The electric motor on a wheeled pressure washer needs a cover against rain and hands. It comes in two halves; this is the right one. Origin on the floor between the frame's uprights: x forward, y left, z up.
- Motor: 190 mm across, lying along x from 110 to 440 with its axis at z = 330. It needs cooling air, and the pump joins it in front.
- Fixing: two M6 bosses facing right, their ends at y = −159.2, at (x, z) = (190, 385) and (385, 290).
- The left half meets it at y = 0.
- Room: x from 13 to 590, y to −177, z to 700.
- A place for a label on the side.
- Sun, rain, −10 to +40 °C.
- 200 a year.

At 200 a year a large thin shell suits vacuum forming: ASA, which stands sunlight, drawn over a raised tool, then trimmed and drilled.

The roof and the rear wall have 3° of draft, and 45 mm radii where they turn into the flat side, so that the sheet thins less at the edges. It is left open below z = 250 and ahead of x = 470, which lets air in and the pump through. The wall is 1.8 mm.

A recess 4 mm deep takes both screws, stiffens the flat side and brings it onto the bosses. A second one, 2 mm deep, is for the label.

ASA grows much more than the metal motor that it is screwed to: over the 217 mm between the screws, about 0.6 mm for 40 K. So the holes are 7.5 mm for M6, under washers. The halves also grow toward each other: over the 159 mm from the bosses to the middle, each grows about 0.45 mm more than the motor for the same 40 K. If they stopped only 0.4 mm short of the middle, their edges would meet and push. So the edge stops 0.8 mm short, as does that of the left half, this one's mirror image. That leaves a 1.6 mm seam, of which 0.7 mm is still open after those 40 K.

An open seam would let rain in right above the motor, so a stretchy weatherproof tape 30 mm wide covers it, along the roof and down the rear wall, once both halves are on. To take a half off, the tape is slit, and a new one goes on afterwards.

The part in CadQuery (millimetres):

```python
"""Hood right."""

import cadquery as cq

HOOD_PROFILE, HOOD_RADII = ((25, 200), (25, 590), (140, 612), (330, 565), (520, 455), (520, 200)), (0, 70, 150, 200, 0, 0)
HOOD_Y, HOOD_T, HOOD_EDGE_R, HOOD_DRAFT, HOOD_FRONT, HOOD_RIM_Z, HOOD_HOLE_D, HOOD_SEAM = 165, 1.8, 45, 3, 470, 250, 7.5, 1.6
HOOD_RECESS, HOOD_RECESS_DEPTH, HOOD_SCREWS = ((95, 190), (95, 490), (440, 320), (440, 190)), 4, ((190, 385), (385, 290))
HOOD_LABEL_RECESS = ((140, 503), (140, 533), (410, 446), (340, 418))


def rounded_outline(points, radii):
    """A polygon with a radius of its own at each corner."""
    corners = [cq.Vector(x, 0, z) for x, z in points]
    outline = cq.Wire.makePolygon(corners, close=True)
    for corner, radius in zip(corners, radii):
        if radius:
            vertex = min(outline.Vertices(), key=lambda v: (v.Center() - corner).Length)
            outline = outline.fillet2D(radius, [vertex])
    return outline


def hood_form(inset=0.0):
    """The right half of the motor's hood as a solid, untrimmed; with an inset, the room inside it."""
    outline = rounded_outline(HOOD_PROFILE, HOOD_RADII)
    if inset:
        outline = outline.offset2D(-inset)[0]
    form = (
        cq.Workplane("XZ")
        .add(outline)
        .toPending()
        .extrude(HOOD_Y - inset, taper=HOOD_DRAFT)
        .faces("<Y")
        .edges()
        .filter(lambda e: e.Center().x < HOOD_FRONT and e.Center().z > HOOD_RIM_Z)
        .fillet(HOOD_EDGE_R - inset)
    )
    for recess, depth in ((HOOD_RECESS, HOOD_RECESS_DEPTH), (HOOD_LABEL_RECESS, HOOD_RECESS_DEPTH / 2)):
        sections = [
            cq.Workplane("XZ", origin=(0, inset - y, 0))
            .polyline(recess)
            .close()
            .offset2D(grow + 0.01, "intersection")
            .val()
            for y, grow in ((HOOD_Y - depth, 0), (HOOD_Y + 1, 2 * (depth + 1)))
        ]
        form = form.cut(cq.Workplane(obj=cq.Solid.makeLoft(sections, True)))
    return form


# room to grow at the seam; the tape over it isn't drawn
trim = cq.Workplane("XY").box(HOOD_FRONT, HOOD_Y, 400, centered=False).translate((0, -HOOD_Y - HOOD_SEAM / 2, HOOD_RIM_Z))

hood = hood_form().cut(hood_form(HOOD_T)).intersect(trim)
hood = (
    hood.copyWorkplane(cq.Workplane("XZ", origin=(0, HOOD_RECESS_DEPTH - HOOD_Y, 0)))
    .pushPoints(HOOD_SCREWS)
    .hole(HOOD_HOLE_D, 2 * HOOD_T)
)

result = hood
```
